We need an oil-holding wiper insert that cleans and oils a hardened guide bar as a roller block travels along it at up to 1 m/s.

The bar is 20 mm thick with a ground edge; call that edge zero. The insert sits in a plastic holder's pocket, 44 wide and 8 deep, with corners of radius 4. The pocket reaches from 16 mm below the bar's edge to 13 above it. The roller block's end face closes it from 4 mm below the bar's edge upward. Oil is pumped in through a 4 mm hole at the middle of the pocket's top. Six of a machine's inserts stand this way up, four hang upside down and eight lie on their side; four of those eight have no oil line, and spread what the others leave on the bar.

It must touch the edge and both faces of the bar among chips and coolant mist, and a fitter should be able to replace it. Eighteen go into each machine: 720 a year.

Felt soaks up the oil, carries it to the bar by itself whichever way up it sits, and gives way to the surface, so no spring is needed.

The outline fills the pocket: 44 x 29, corners of radius 4, 8 thick. The holder and the block's end then trap it without glue, and it lifts out once the holder is unscrewed.

A slot open at the bottom straddles the bar. I make it 18 wide for the 20 mm bar, so each face is pressed by 1. The slot's roof lies 1 below the bar's edge for the same reason. Above it, 14 mm of felt stores oil under the feed hole, and a leg 13 wide leads it down each side.

At 720 a year a steel-rule die pays for itself, and it cuts outline and slot in one stroke. But it holds felt this thick only to about 0.5 mm: with a press of only 0.2, the slot may come out 20.1 wide and its roof 0.3 above the bar's edge, and the felt then misses the bar. A press of 1 leaves at least 0.5 on all three surfaces.

The model, in FreeCAD:

```python
"""Wiper felt."""

import FreeCAD as App
import Part
from FreeCAD import Vector

RAIL_T = 20
WIPER_FELT = (44, 29, 8)
WIPER_FELT_LOW = -16
FELT_CORNER = 4
FELT_PRESS = 1  # the die holds the slot only to about 0.5


def notched(size, top, corner, slot, roof):
    """A rounded plate that straddles the rail."""
    width, height, t = size
    plate = Part.makeBox(width, height, t, Vector(-width / 2, top - height, 0))
    upright = [e for e in plate.Edges if abs(e.Vertexes[0].Z - e.Vertexes[1].Z) > t / 2]
    plate = plate.makeFillet(corner, upright)
    return plate.cut(Part.makeBox(slot, height, t, Vector(-slot / 2, roof - height, 0)))


slot = RAIL_T - 2 * FELT_PRESS

result = notched(WIPER_FELT, WIPER_FELT_LOW + WIPER_FELT[1], FELT_CORNER, slot, -FELT_PRESS)
Part.show(result)
```
